Please design the plate that closes the roof of a driverless truck's body and carries its sensor post. Use x rearwards and y from the centre line. The side panels' 6 mm roof flanges end at y ±295, and the deck closes the roof flush between them. At the back it lies on the bulkhead, whose rear face is at x 620. The removable plastic cover ends at x 505 and needs a 2 mm seam.

The post's foot is held by four M6 screws from above, at x 527 and 590, y ±172. Ten leads with plugs up to M12 rise into the post, whose inside spans x 538 to 585 and y ±145. Someone may lean on the post with 300 N, 500 mm above the deck. Nuts underneath can't be reached once the truck is built. We need 150 a year.

A flat plate does this job: S235, laser-cut, 113 × 590 mm. It is 6 mm thick, so it meets the side flanges flush above and below, and is welded to them.

Since nobody can hold a nut underneath, the four post holes are tapped M6 in the plate. Leaning gives 300 × 0.5 = 150 N m, which over the 63 mm between the screw rows is 2.4 kN, or 1.2 kN on each of two screws. One diameter of thread bears that easily.

The leads pass a window of 34 × 200 mm with 8 mm corners, inside the post's outline, so the post covers it. It is wide enough for the plugs one after another. Beside the window 390 mm of plate remain. Even if that strip took the whole 150 N m, it would see 150,000 / (390 × 6² / 6) = 64 MPa.

The model, in FreeCAD:

```python
"""Top deck."""

import FreeCAD as App
import Part
from FreeCAD import Vector

SIDES = (-1, 1)  # left, right
BODY_BACK = 620
SIDE_T = 6
DECK_HALF = 295
SEAM = 2
EAR_X = 505
POST_BOLTS = [(x, side * 172) for x in (527, 590) for side in SIDES]
POST_WINDOW = (544, 578, 100)  # x from, x to, half width


def pane(u0, u1, v0, v1, r=0):
    """A rectangular plate between limits, its top at z = 0."""
    plate = Part.makeBox(u1 - u0, v1 - v0, SIDE_T, Vector(u0, v0, -SIDE_T))
    if r:
        upright = [e for e in plate.Edges if e.BoundBox.ZLength > SIDE_T / 2]
        plate = plate.makeFillet(r, upright)
    return plate


def holes(points, d):
    return [Part.makeCylinder(d / 2, SIDE_T, Vector(x, y, -SIDE_T)) for x, y in points]


def post_window():
    x0, x1, half = POST_WINDOW
    return pane(x0, x1, -half, half, 8)


deck = pane(EAR_X + SEAM, BODY_BACK, -DECK_HALF, DECK_HALF)
deck = deck.cut([post_window()] + holes(POST_BOLTS, 6))

result = deck
Part.show(result)
```
